The kiosk's circuit breakers have to be worked without opening the electrical cover, so something must hold them far enough out. 150 a year.

Datum: the steel mounting plate's face, on the middle of the breaker row. The cover's outer face is 169.5 mm away and has a window of 132 x 48 mm. The breakers clip on a standard 35 mm rail, 160 long, with fixing holes 56 mm either side of its middle. Their fronts are 72 mm from the rail's seat, and should stand 4 to 5 mm out of the window. They are 84 mm high, with cables to both ends.

On the plate, seen from the breakers' side, you have 115 mm to the left of the middle and 134 to the right. A thumb pushes in with up to 50 N, or up and down with 20 N.

The height comes first: 169.5 + 4.5 - 72 = 102 mm from plate to rail seat. A hat section folded from 2 mm galvanised sheet gives that with four bends and no welding. As the sheet is already zinc coated, it needs no paint.

The top is 170 mm long, a little more than the rail. With a 24 mm foot at each end the whole is 218 mm, which leaves 6 mm on the tighter side.

It is 40 mm high, less than half the breakers' height, so the cables have free room above and below. A 50 N push in the middle gives at most 50 x 170 / 4 / 26.7 = 80 MPa. An up-and-down push meets the legs edge on, where they are stiff.

Each foot has two 6 mm holes, 20 mm apart, and the top has 3.3 mm pilots for the rail's screws.

CAD program (build123d, mm):

```python
"""Breaker bridge."""

import math
from functools import cache
from build123d import *

PLATE = 2
PILOT = 3.3
CLEAR = 5
HAT_FOOT = 24
DIN_Z = 1712
DIN_RAILS = {"DIN rail": (-80, 350), "Breaker rail": (-370, 160)}
BRIDGE = (170, 40, 104)
tan = lambda a: math.tan(math.radians(a))
Y = Vector(0, 1, 0)
Z = Vector(0, 0, 1)
DOWN = (Align.CENTER, Align.CENTER, Align.MAX)
CUT = Mode.SUBTRACT


def facing(point, normal, across=None):
    """A place whose z points along normal."""
    return Location(Plane(origin=point, x_dir=across, z_dir=normal))


def corners(dx, dy, x=0, y=0):
    return [(x + i * dx / 2, y + j * dy / 2) for i in (-1, 1) for j in (-1, 1)]


def on_front(points, y, normal=-Y):
    return [facing((x, y, z), normal) for x, z in points]


def drill(places, d, depth):
    with Locations(*places):
        Cylinder(d / 2, depth, align=DOWN, mode=CUT)


def folded(points, t, radii=None):
    """The section of a folded sheet: one side follows the points, the metal lies to their left, and each corner has its inside radius (t, if none is given)."""
    points = [Vector(*p) for p in points]
    ways = [(b - a).normalized() for a, b in zip(points, points[1:])]
    sides = []
    for shift in (0, t):
        at, edges = points[0] + Z.cross(ways[0]) * shift, []
        start = at
        for corner, a, b, inside in zip(points[1:], ways, ways[1:], radii or [t] * len(ways)):
            turn = math.copysign(1, a.cross(b).Z)
            radius = inside + t * (turn > 0)
            centre = corner - a * radius * tan(a.get_angle(b) / 2) + Z.cross(a) * radius * turn
            first, last = (centre - Z.cross(way) * (radius * turn - shift) for way in (a, b))
            edges += [Edge.make_line(at, first), Edge.make_tangent_arc(first, a, last)]
            at = last
        end = points[-1] + Z.cross(ways[-1]) * shift
        sides.append((start, end, edges + [Edge.make_line(at, end)]))
    return Face(Wire([*sides[0][2], Edge.make_line(sides[0][1], sides[1][1]), *sides[1][2], Edge.make_line(sides[1][0], sides[0][0])]))


def along_z(section, z0, z1, mode=Mode.ADD):
    extrude(Plane.XY.offset(z0) * section, amount=z1 - z0, dir=Z, mode=mode)


BRIDGE_X = DIN_RAILS["Breaker rail"][0]
DIN_SCREWS = {name: [(x + k * (length / 2 - 24), DIN_Z) for k in (-1, 1)] for name, (x, length) in DIN_RAILS.items()}
BRIDGE_SCREWS = corners(BRIDGE[0] + HAT_FOOT + 2, BRIDGE[1] / 2, BRIDGE_X, DIN_Z)


@cache
def make_breaker_bridge():
    """y = 0 is the mounting plate's back, 2 mm behind the datum."""
    width, high, seat = BRIDGE
    w, foot = width / 2, 2 * PLATE
    with BuildPart() as bridge:
        along_z(folded([(w + HAT_FOOT, foot), (w, foot), (w, seat), (-w, seat), (-w, foot), (-w - HAT_FOOT, foot)], PLATE), -high / 2, high / 2)
        drill(on_front([(x - BRIDGE_X, z - DIN_Z) for x, z in BRIDGE_SCREWS], foot, Y), CLEAR + 1, PLATE)
        drill(on_front([(x - BRIDGE_X, 0) for x, _ in DIN_SCREWS["Breaker rail"]], seat, Y), PILOT, PLATE)
    return bridge.part


result = make_breaker_bridge()
```
